Four small ports lead vent gas, argon and a pressure gauge into the vacuum vessels of our coating machine. Please design one connection for all of them, 100 a year.

Three go down through the chamber's base plate, which is 30 mm thick. One goes through the load lock's floor, 20 mm thick. Both have a plain 20 mm hole and are stainless. Inside, nothing may stand above the surface, and there must be no trapped gap on the vacuum side.

The lower end is a KF16 flange to ISO 2861: 30 mm outside, with a 17.2 mm recess for the centring ring. Its face lies 70 mm under the base plate, and anywhere from 70 to 90 mm under the lock's floor. The passage should be the full 16 mm.

Valves and a gauge, up to 150 mm long, hang from the flange. Allow for a knock of 50 N at their lower end. Base pressure is 7 x 10^-7 mbar.

Flange and tube are one piece, turned from 304 stainless bar. A separate flange would add a weld to every port, and every weld is a possible leak. The stub's only weld is at the plate, made from the vacuum side so that no gap is left there.

It is 100 mm long. In the 30 mm base plate its end is flush when the flange face hangs 70 mm below. In the 20 mm floor it is flush at 80 mm, which is also allowed, so one length serves all four ports.

The tube is 20 mm outside, to suit the holes, and 16 mm inside. The flange has a 2.5 mm deep recess and a 15 degree back for the clamp.

A knock on the gauge acts about 224 mm below the base plate: 50 N x 0.224 m = 11 N m. On this tube that is 24 MPa, so a 2 mm wall is ample.

The part in CadQuery (millimetres):

```python
"""Service stub."""

import math
import cadquery as cq

KF = {16: (30, 17.2, 20, 16, 40), 40: (55, 41.2, 38, 35, 65), 50: (75, 52.2, 51, 48, 70)}
KF_RECESS = 2.5
PLATE_T = 30  # base plate
STUB_DROP = 70


def kf_flange(size, length):
    """A KF flange with its face at z = 0, looking down, on a tube that ends at length."""
    r, recess, tube, inside = (d / 2 for d in KF[size][:4])
    back = 3 + (r - tube) * math.tan(math.radians(15))
    return (
        cq.Workplane("XZ")
        .polyline([(inside, KF_RECESS), (recess, KF_RECESS), (recess, 0), (r, 0), (r, 3), (tube, back), (tube, length), (inside, length)])
        .close()
        .revolve(360, (0, 0, 0), (0, 1, 0))
    )


result = kf_flange(16, STUB_DROP + PLATE_T)
```
